We need the piece through which a dock fills a mopping robot with tap water. Take as datum the point where the port's axis meets the face of the dock's wall, and count toward the robot.

The wall is 3 thick and slants 17.5 degrees from square to the axis. It has a 9 mm hole along the axis. A hose of 4 mm outside diameter comes from behind.

The robot backs up with a valve. Its funnel is 10.6 wide at 4.7 mm, narrows to a 4 mm bore at 9.6, and the bore ends at 14.6. The valve may arrive 3 mm off centre and stop 1 mm early or late. The joint must seal each time and let go freely, with a push of about 5 N at most. Pump pressure is low, and dust is about. Yearly need: 100,000.

The valve arrives off centre and at a varying depth, so the nozzle has to bend and seal along a length, not against a face. Silicone does both, and lets the part hold itself in the wall.

A bead of 4.4 mm seals in the 4 mm bore. It sits 11.6 in front of the wall, 2 mm inside the bore, so a robot that stops 1 mm short still seals. The tip ends at 13.3, which leaves 1.3 before the bore's end. Behind the bead the neck is 3.8, so in a centred valve only the bead rubs; off centre, the bent neck leans on the bore's edge too, which adds to the push. The stem thickens to 6.4 toward the wall.

A 12 mm flange, a 9.4 plug and a 10.6 barb follow the wall's slant, so the stem still points along the axis. The plug is squeezed in the 9 mm hole. The hose pushes into a 3.8 bore, 7 deep.

The part is pressed in a mould parted at the flange's seat; bead and barb strip out. The docking push is to be tested.

CAD program (build123d, mm):

```python
"""Refill nozzle. A grommet in the bay's slanted wall. Its stem bends into the robot's valve, and the bead seals there at any depth. The brief's datum lies at z = 6, and z runs away from the robot."""

import math
from build123d import *

DOCK_WALL = 3
DRAFT = 1
BARB = 0.6  # overlap of a snap
REFILL, REFILL_D, PORT_D = (-50, 54), 12, 9
REFILL_BORE = 4
BAY_R = 166


def disc(d, *centres):
    with BuildSketch() as sketch:
        with Locations(*centres or [(0, 0)]):
            Circle(d / 2)
    return sketch.sketch


def outline(*corners):
    """A polygon; a corner's third number is its radius."""
    turn = sum(a[0] * b[1] - a[1] * b[0] for a, b in zip(corners, corners[1:] + corners[:1]))
    with BuildSketch() as sketch:
        Polygon(*[c[:2] for c in corners][:: 1 if turn > 0 else -1], align=None)
        for x, y, r in (c for c in corners if len(c) > 2 and c[2] > 0):
            fillet(sketch.vertices().sort_by_distance((x, y, 0))[0], r)
    return sketch.sketch


def pad(sketch, z0, z1, draft=DRAFT, on=Plane.XY, mode=Mode.ADD):
    """Extrudes the sketch from z0, where it has its size, to z1, narrowing by the draft."""
    solids = []
    for face in sketch.faces():
        solid = extrude(face, amount=abs(z1 - z0), dir=(0, 0, 1), mode=Mode.PRIVATE).solid()
        if draft:
            solid = solid.draft([f for f in solid.faces() if abs(f.normal_at().Z) < 0.5], Plane.XY, draft)
        solids.append(on.offset(z0) * (solid if z1 > z0 else solid.mirror(Plane.XY)))
    if mode != Mode.PRIVATE:
        add(solids, mode=mode)
    return Part(solids)


def turned(*profile, at=((0, 0),), on=Plane.XY, mode=Mode.ADD):
    """Revolves a profile of (r, z) corners about z, at each of the places."""
    solid = revolve(Plane.XZ * outline(*profile), Axis.Z, mode=Mode.PRIVATE).solid()
    solids = [on * Pos(x, y) * solid for x, y in at]
    if mode != Mode.PRIVATE:
        add(solids, mode=mode)
    return Part(solids)


NOZZLE_TIP, NOZZLE_END, BEAD_Z, SQUEEZE = -7.3, 17, -5.6, 0.2
NOZZLE_SEAT = Plane.XY.offset(6).rotated((0, math.degrees(math.asin(REFILL[0] / BAY_R)), 0))  # the face of the bay's wall

with BuildPart() as nozzle:
    bead, neck, plug, stem = REFILL_BORE / 2 + SQUEEZE, REFILL_BORE / 2 - 0.1, PORT_D / 2 + SQUEEZE, 3.2
    nose = [(bead - 0.5, NOZZLE_TIP), (bead, BEAD_Z - 0.3, 1), (bead, BEAD_Z + 0.3, 0.5), (neck, BEAD_Z + 1), (neck, BEAD_Z + 3.5)]
    turned((0, NOZZLE_TIP), *nose, (stem, NOZZLE_SEAT.origin.Z), (stem, NOZZLE_END), (0, NOZZLE_END))
    for r, z0, z1 in ((REFILL_D / 2, -1.5, 0), (plug, 0, DOCK_WALL), (plug + BARB, DOCK_WALL, NOZZLE_END)):  # flange, plug, barb
        collar = turned((0, 0), (r, 0), (r, 11.5), (stem, 14), (0, 14), mode=Mode.PRIVATE)
        add(collar & pad(disc(2 * REFILL_D), z0, z1, 0, NOZZLE_SEAT, Mode.PRIVATE))
    turned((0, NOZZLE_TIP), (1, NOZZLE_TIP), (1.2, 9), (1.9, 10), (1.9, NOZZLE_END), (0, NOZZLE_END), mode=Mode.SUBTRACT)

result = nozzle.part
```
